Upper half of a tube clamp on a gripper's beam.

- Coordinates: z from the beam's face, tube along y at z = 16.5 mm, tube diameter 25 mm.
- The lower half ends at z = 16.2 mm. Leave a total gap of 0.6 mm so the screws can close on the tube.
- Four M6 × 35 cap screws with 12 × 1.6 mm washers, at x = ±20, y = ±20. They thread into strips that lie from 2.2 to 8.2 mm below the beam's face and should fill them.
- Two countersunk M6 × 30 screws at x = ±20, y = 0, with nuts in the lower half.
- Tightening: 2 N m, about 1.7 kN a screw.
- Twist on the tube: up to 13 N m.
- Indoors, oily hands and tools.
- Footprint up to 70 × 70 mm.
- 1,200 a year.

The screws' length sets the seat. A 35 mm screw on a 1.6 mm washer at z = 25.2 ends at −8.2 mm, so it fills the nut strip exactly. The washers therefore lie in counterbores, 7.5 mm below the cap's top at z = 32.7 mm.

I mould the cap in PA6-GF30, parted on the split. It is 60 × 60 mm and begins at z = 16.8 mm. The top rises by a further 1.5 mm in a shallow arch over the tube.

The underside is cored, and seven 3 mm ribs press on the tube. Under each washer the load is 1,670 / 79 = 21 MPa, which the filled polyamide can carry.

The four deep holes are cored 8 mm wide and narrow to 6.6 mm only in the last 2.5 mm under the head. Countersinks of 12.2 mm take the other two screws.

The model, in build123d:

```python
"""Saddle cap. The beam's face is z = 0; the tube lies along y."""

import math
from build123d import *

UP = (Align.CENTER, Align.CENTER, Align.MIN)
DOWN = (Align.CENTER, Align.CENTER, Align.MAX)
SIDES = (1, -1)
DRAFT = 1  # degrees, on the moulded pieces
CORE_DRAFT = 0.6
WALL = 3.5
RIB = 3
BOSS_R, SINK_BOSS_R = 5.9, 8.6  # round a screw's shank, and round its counterbore
M6_CLEAR = 6.6
WASHER_SINK = 12.6
SLOT_AT = 20  # of the screws, from the middle of the cap
TUBE_D = 25
GRIP_D = TUBE_D + 0.04  # every bore that is drawn shut on a tube
SPLIT = 0.3  # half the gap that the screws close
SADDLE_W = 60
SADDLE_R = 11
SADDLE_AXIS = 16.5
SADDLE_SEAT = 25.2
SADDLE_CROWN = 1.5
SADDLE_TOP, PINCH_SINK = 2 * SADDLE_AXIS - SPLIT, 12.2  # countersink for DIN 7991
SADDLE_HOLE, SADDLE_LAND = 8, 2.5  # the screws' holes are cored wider, up to a land under each head


def slope(degrees):
    return math.tan(math.radians(degrees))


def saddle_screws():
    return [(s * SLOT_AT, t * SLOT_AT) for s in SIDES for t in SIDES]


def pinch_screws():
    return [(s * SLOT_AT, 0) for s in SIDES]


def saddle_pockets(depth, middle, near, bosses):
    """The cap is cored from the split, round bosses (places, radius, where it begins); ribs press on the tube"""
    inner, reach = SADDLE_W / 2 - RIB, SLOT_AT - RIB
    with BuildPart(mode=Mode.PRIVATE) as pockets:
        with BuildSketch():
            for x0, x1, y0, y1 in ((-middle, middle, 1.5, 8.5), (-14, 14, 11.5, 18.5), (-reach, reach, 21.5, inner), (16.8, inner, near, reach), (-inner, -16.8, near, reach)):
                with Locations(*(((x0 + x1) / 2, s * (y0 + y1) / 2) for s in SIDES)):
                    RectangleRounded(x1 - x0, y1 - y0, 0.8)
        extrude(amount=depth, taper=DRAFT)
        for places, r, start in bosses:
            with Locations(*((x, y, start) for x, y in places)):
                Cone(r, r + depth * slope(DRAFT), depth, align=UP, mode=Mode.SUBTRACT)
    return pockets.part


def saddle_cap_pockets():
    low = SADDLE_AXIS + SPLIT
    bosses = [(saddle_screws() + pinch_screws(), BOSS_R, 0), (saddle_screws(), SINK_BOSS_R - 0.4, SADDLE_SEAT - WALL - low)]
    ribbed, depth = saddle_pockets(SADDLE_AXIS - 2 * SPLIT - RIB, 13.6, 1.5, bosses), SADDLE_SEAT - SADDLE_LAND - low
    with BuildPart(mode=Mode.PRIVATE) as pockets:
        add(Pos(0, 0, low) * ribbed)
        with Locations(*((x, y, low) for x, y in saddle_screws() + pinch_screws())):
            Cone(SADDLE_HOLE / 2 + depth * slope(CORE_DRAFT), SADDLE_HOLE / 2, depth, align=UP)
    return pockets.part


low, top, pockets = SADDLE_AXIS + SPLIT, SADDLE_TOP, saddle_cap_pockets()
with BuildPart() as cap:
    with BuildSketch(Plane.XY.offset(low)):
        RectangleRounded(SADDLE_W, SADDLE_W, SADDLE_R)
    extrude(amount=SADDLE_AXIS + SADDLE_CROWN, taper=DRAFT)
    with BuildSketch(Plane.XZ):
        with BuildLine():
            Polyline((-14, top), (-SADDLE_W, top), (-SADDLE_W, 0), (SADDLE_W, 0), (SADDLE_W, top), (14, top))
            ThreePointArc((14, top), (0, top + SADDLE_CROWN), (-14, top))
        make_face()
    extrude(amount=SADDLE_W, both=True, mode=Mode.INTERSECT)
    with Locations(Pos(0, 0, SADDLE_AXIS) * Rot(90, 0, 0)):
        Cylinder(GRIP_D / 2, 2 * SADDLE_W, mode=Mode.SUBTRACT)
    with Locations(*((x, y, SADDLE_SEAT) for x, y in saddle_screws())):
        Cylinder(M6_CLEAR / 2, SADDLE_LAND, align=DOWN, mode=Mode.SUBTRACT)
        Cone(WASHER_SINK / 2 - 0.1, WASHER_SINK / 2 + 0.1, 10, align=UP, mode=Mode.SUBTRACT)
    with Locations(*((x, y, top) for x, y in pinch_screws())):
        CounterSinkHole(M6_CLEAR / 2, PINCH_SINK / 2, counter_sink_angle=90)
    add(pockets, mode=Mode.SUBTRACT)

result = cap.part
```
